In a vacuum gate valve, a link pushes a sliding block that presses the gate shut. This pin joins the two, and it is also where the fitter adjusts how far the block goes. Depths count from the block's back face.

- Block: 19.5 mm thick. A 14 mm hole runs to 10.85 mm, a slot for the link from there to 17.25 mm, and a 6 mm hole, in line with the first, through the rest.
- Link: 6 mm thick, with a 10 mm eye that turns on the pin under load.
- Adjustment: at least 1 mm either way along the link, from the back face, with a simple tool.
- An M5 set screw enters the block radially at 5.4 mm depth, to hold the setting.
- Push from the link: up to 1.4 kN.
- High vacuum, no grease, baked at 150 °C.
- One per valve, 400 valves a year.

An eccentric gives fine adjustment with one solid piece. The part that carries the link is 9.97 mm in diameter and stands 1.5 mm off the axis, so half a turn shifts the link's eye by 3 mm. It still passes through the 14 mm hole: 1.5 + 4.99 mm is less than 7 mm.

A 13.95 mm head and a 5.95 mm tip carry it on both sides of the link. Even if the tip took the whole load, its shear would be 1,400 N / 27.8 mm² = 50 MPa.

The head has a groove 5 mm wide and 13 mm in diameter. The set screw bears in it, which keeps the pin from sliding out and keeps any burr below the bore. A 2 mm screwdriver slot lies in line with the throw. It runs right across the head, so it looks the same after half a turn, when the eye may stand 3 mm away. So a 1 mm dot in the head shows which way the throw points. It is 0.3 mm deep, 5 mm from the axis toward the throw and 2 mm beside the slot's middle line, where the screwdriver leaves it in sight.

It is turned from 17-4PH, aged and ground. It gets no dry film, because the set screw must hold it by grip. The throw turns it with up to 1.4 kN × 1.5 mm = 2.1 N·m. The eye's friction can add 0.5 × 1.4 kN × 5 mm = 3.5 N·m, if the coefficient on bare steel is 0.5. Friction of the head and tip in the block helps, but isn't counted on. The grip needs a test at 5.6 N·m, and so does the link's eye turning on bare steel, where the coefficient may prove higher.

CAD program (OpenSCAD, mm):

```openscad
// Wrist pin. The head lies on z = 0, its slot in line with the throw and a dot on the throw's side; the lock screw bears in its groove.

$fn = 96;
eps = 0.01;

PLAY = 0.05;
SIDE_PLAY = 0.2;
PIN_PLAY = 0.03;
DRIVER_SLOT = 2;
SEAT_PROUD = 0.5;
CASE_T = 37;
WALL = 3;
ROOM_T = CASE_T - 2 * WALL;
LINK_T = 6;
SLOT_W = LINK_T + 2 * SIDE_PLAY;
THROW = 1.5;
WRIST_HEAD = 14;
WRIST_D = 10;
WRIST_TIP = 6;
LOCK_D = 5;
LOCK_GROOVE = 13;
DOT_D = 1;
DOT_DEEP = 0.3;
DOT_AT = 5;  // toward the throw
DOT_OFF = 2;  // beside the slot's middle line
GATE_T = 7;
GATE_GAP = 0.05;  // the seat is the gate's metal stop
LIFT = 2.5;
BLOCK_T = 19.5;
GATE_Y = SEAT_PROUD + GATE_GAP - ROOM_T / 2;
BLOCK_Y = GATE_Y + GATE_T + LIFT;  // the lifted gate lies on the rear block
CHEEK = BLOCK_Y + BLOCK_T - SLOT_W / 2;

module rod(d, start, end) {
    translate([0, 0, start])
        cylinder(d = d, h = end - start);
}

module pin() {
    difference() {
        union() {
            rod(WRIST_HEAD - PLAY, 0, (CHEEK - LOCK_D) / 2);
            rod(LOCK_GROOVE, eps, CHEEK - eps);
            rod(WRIST_HEAD - PLAY, (CHEEK + LOCK_D) / 2, CHEEK);
            translate([THROW, 0, 0])
                rod(WRIST_D - PIN_PLAY, CHEEK - eps, CHEEK + SLOT_W);
            rod(WRIST_TIP - PLAY, CHEEK - eps, BLOCK_T - SIDE_PLAY);
        }
        cube([WRIST_HEAD, DRIVER_SLOT, 2 * DRIVER_SLOT], center = true);
        translate([DOT_AT, DOT_OFF, 0])
            rod(DOT_D, -eps, DOT_DEEP);
    }
}

pin();
```
